Two AA cells (14.5 × 50.5 mm at most) lie side by side in this open holder on a toy car's wooden deck. A child snaps them in and out by hand; they must stay in when the car is dropped.

Room on the deck: 60 mm long, 76 wide. Cell axes are 16 mm apart. At each end of each cell an eyelet with a 2.5 mm shank and a 0.4 mm head clamps its parts to the end wall:

- rear left: switch blade 0.5 mm and washer 0.5; the blade, 6 mm wide, swings up in the plane of the wall
- rear right: contact 0.3 and spring eye 0.5; the contact's leaf may bend no further than 1 mm off the wall
- front left: tag 0.3 and spring eye 0.5
- front right: tag 0.3

Behind a common cell, 50.3 mm long, each spring is 3.3 mm long with its eye and presses with 4.6 N; it may be squeezed 0.2 mm further. The tags' tails, 2.8 mm wide, end near the middle, where 1.3 mm leads go out forward. They must never touch. A hand may press with 30 N. Yearly: 30,000.

Clips, walls and barriers in one insulating piece mean a moulding, in ABS, which springs enough for the clips. On the left, a 50.3 mm cell, its spring (3.3), the tag (0.3), blade and washer (1.0), an eyelet's head (0.4) and two walls 1.35 mm thick add up to a length of 58 mm, and a 50.5 mm cell squeezes its spring to 3.1; it is 33 mm wide and 14 high.

Two clips, 1.2 mm thick, reach 42° over each cell. A divider 8 mm high rises past the cells' axes, so a 14.3 mm cell must spring its way through a gap of 13.5 mm. A finger gets it out; a drop test must show that it otherwise stays in.

The mould opens straight up and down: steel comes up through a window under each clip, and slides form the end walls' faces and holes. The right-hand seats stand 0.2 mm higher at the rear and 0.5 at the front, so both eyelets of a wall grip the same thickness and both springs get the same room.

A backstop 1 mm off the rear wall catches the contact's leaf. A barrier 0.8 mm thick parts the tags' tails. The flat floor takes adhesive tape.

CAD program (build123d, mm):

```python
"""Holder."""

import math
from build123d import *

UP = Align.CENTER, Align.CENTER, Align.MIN
DRAFT = 0.7  # degrees, on mouldings
SHUT_OFF = 3  # degrees, on edges along which the mould's halves slide shut
CELL_D = 14.3
CELL_X = 8
HOLDER_L = 58
HOLDER_W = 33
HOLDER_H = 14
HOLDER_WALL, HOLDER_FLOOR, HOLDER_R = 1.2, 1, 3.5
CELL_Z = HOLDER_FLOOR + CELL_D / 2
CLIP_R = HOLDER_W / 2 - HOLDER_WALL - CELL_X
CLIP_L, CLIP_Y, CLIP_ANGLE, CLIP_WINDOW_W = 14, 13.5, 42, 3.8
DIVIDER_T, DIVIDER_H = 1.3, 8  # it rises past the cells' axes, so a cell must spring its clips by 0.8 to pass
FIXING_D, FIXING_PITCH = 3.7, 37
LAND_D, LAND_T = 4.6, 1.35  # the seats under the eyelets
RECESS_D, RECESS = 6, 0.3
LEAD_HOLE_D = 1.6
EYELET_D = 2.5
EYELET_HOLE = EYELET_D + 0.1
BLADE_T = 0.5
WASHER_T = 0.5
SWITCH_STACK = BLADE_T + WASHER_T
NEST_PLAY = 0.1  # round the contact's foot and the tags' tails, which the holder keeps from turning
CONTACT_T = 0.3
BACKSTOP_GAP, BACKSTOP_W, BACKSTOP_T, BACKSTOP_H = 1, 3, 1, 10  # it catches the leaf before this takes a set
TAG_TAIL_W = 2.8
BARRIER_T, BARRIER_L, BARRIER_H = 0.8, 1.6, 4.5
LEAD_X, LEAD_Z = (BARRIER_T + TAG_TAIL_W) / 2 + NEST_PLAY, HOLDER_FLOOR + TAG_TAIL_W / 2 + NEST_PLAY
SPRING_WIRE = 0.5
CONTACT_LAND, TAG_LAND = SWITCH_STACK - SPRING_WIRE - CONTACT_T, SPRING_WIRE


def lean(height, draft=DRAFT):
    """What the draft adds to a wall over this height."""
    return height * math.tan(math.radians(draft))


def at_angle(radius, degrees):
    return radius * math.cos(math.radians(degrees)), radius * math.sin(math.radians(degrees))


def land(side, end):
    """How far the seat of an eyelet in the holder's front (1) or rear (-1) wall is raised."""
    return (TAG_LAND if end > 0 else CONTACT_LAND) * (side > 0)


half, top = HOLDER_W / 2, HOLDER_H - HOLDER_FLOOR
with BuildPart() as end_wall:
    with BuildSketch(Plane.XZ) as outline:
        Polygon((lean(CELL_Z) - half, 0), (half - lean(CELL_Z), 0), (half, CELL_Z), (half - lean(HOLDER_H - CELL_Z), HOLDER_H),
                (lean(HOLDER_H - CELL_Z) - half, HOLDER_H), (-half, CELL_Z), align=None)
        fillet(outline.vertices().group_by(Axis.Y)[-1], HOLDER_R)
        fillet(outline.vertices().group_by(Axis.Y)[0], 0.6)
    extrude(amount=HOLDER_L / 2, both=True)
with BuildPart() as clip:
    with BuildSketch(Plane.XZ) as arc:
        with Locations((CELL_X, CELL_Z)):
            Circle(CLIP_R + HOLDER_WALL)
            Circle(CLIP_R, mode=Mode.SUBTRACT)
            Polygon((0, 0), (half, 0), at_angle(half, CLIP_ANGLE), align=None, mode=Mode.INTERSECT)
    extrude(amount=CLIP_L / 2, both=True)
    with BuildSketch(Plane.YZ.offset(CELL_X)) as side:
        with Locations((0, CELL_Z)):
            Trapezoid(CLIP_L, at_angle(CLIP_R + HOLDER_WALL, CLIP_ANGLE)[1], 90 - SHUT_OFF, align=(Align.CENTER, Align.MIN))
        fillet(side.vertices().group_by(Axis.Y)[-1], 1.8)
    extrude(amount=half, mode=Mode.INTERSECT)
with BuildPart() as window:
    for z in (0, CELL_Z):
        with BuildSketch(Plane.XY.offset(z)):
            with Locations((CELL_X + CLIP_R + lean(CELL_Z - z), 0)):
                Rectangle(CLIP_WINDOW_W - lean(z) - lean(z, SHUT_OFF), CLIP_L + 2 * lean(CELL_Z - z, SHUT_OFF), align=(Align.MAX, Align.CENTER))
    loft(ruled=True)
with BuildPart() as holder:
    add(end_wall.part)
    with BuildSketch(Plane.XY.offset(HOLDER_FLOOR)):
        Rectangle(2 * (CELL_X + CLIP_R - lean(CELL_D / 2)), HOLDER_L - 2 * LAND_T)
    extrude(amount=top, taper=-DRAFT, mode=Mode.SUBTRACT)
    with BuildSketch(Plane.XY.offset(CELL_Z)):
        Rectangle(HOLDER_W + 1, HOLDER_L - 2 * LAND_T + 2 * lean(CELL_D / 2))
    extrude(amount=top, taper=-DRAFT, mode=Mode.SUBTRACT)
    # Clips over the cells, each with a window under it
    for turn in (0, 180):
        with Locations(Rot(0, 0, turn)), GridLocations(0, 2 * CLIP_Y, 1, 2):
            add(clip.part)
            add(window.part, mode=Mode.SUBTRACT)
    # The divider holds each cell under its clips
    with BuildSketch(Plane.XY.offset(HOLDER_FLOOR)):
        Rectangle(DIVIDER_T, FIXING_PITCH - FIXING_D - 2)
    extrude(amount=DIVIDER_H, taper=DRAFT)
    # The contact slides down between the rear wall and this backstop, and stands on the floor
    with BuildSketch(Plane.XY.offset(HOLDER_FLOOR)):
        with Locations((CELL_X + CLIP_R + 0.3, LAND_T + BACKSTOP_GAP - HOLDER_L / 2)):
            Rectangle(BACKSTOP_W + 0.3, BACKSTOP_T + 2 * lean(BACKSTOP_H), align=(Align.MAX, Align.MIN))
    extrude(amount=BACKSTOP_H, taper=DRAFT)
    # A barrier between the two lead tags, which would short the cells if they met. Their tails lie between it and the floor
    with BuildSketch(Plane.XY.offset(HOLDER_FLOOR)):
        with Locations((0, HOLDER_L / 2 - LAND_T + 0.3)):
            Rectangle(BARRIER_T, BARRIER_L, align=(Align.CENTER, Align.MAX))
    extrude(amount=BARRIER_H, taper=DRAFT)
    with GridLocations(0, FIXING_PITCH, 1, 2):
        Cylinder(FIXING_D / 2, HOLDER_FLOOR, align=UP, mode=Mode.SUBTRACT)
    # End walls: a land inside and a recess outside for each eyelet. The switch contact and its land stop the blade
    for way in (-1, 1):
        face = Plane((0, way * HOLDER_L / 2, 0), x_dir=(way, 0, 0), z_dir=(0, -way, 0))
        for x in (-CELL_X, CELL_X):
            height = LAND_T + land(x, way)
            with BuildSketch(face * Location((way * x, CELL_Z, height), (-DRAFT, 0, 0))):
                Circle(LAND_D / 2)
                Trapezoid(LAND_D + 2 * lean(CELL_Z), CELL_Z - HOLDER_FLOOR / 2, 90 - DRAFT, align=(Align.CENTER, Align.MAX))
            extrude(amount=HOLDER_WALL / 2 - height)
        with BuildSketch(face):
            with Locations((-CELL_X, CELL_Z), (CELL_X, CELL_Z)):
                Circle(RECESS_D / 2)
            with Locations((0, CELL_Z)):
                SlotOverall(7.5, 1, rotation=90)
        extrude(amount=RECESS, mode=Mode.SUBTRACT)
        with BuildSketch(face):
            with Locations((-CELL_X, CELL_Z), (CELL_X, CELL_Z)):
                Circle(EYELET_HOLE / 2)
            if way > 0:
                with Locations((-LEAD_X, LEAD_Z), (LEAD_X, LEAD_Z)):
                    Circle(LEAD_HOLE_D / 2)
        extrude(amount=2 * LAND_T, mode=Mode.SUBTRACT)

result = holder.part
```
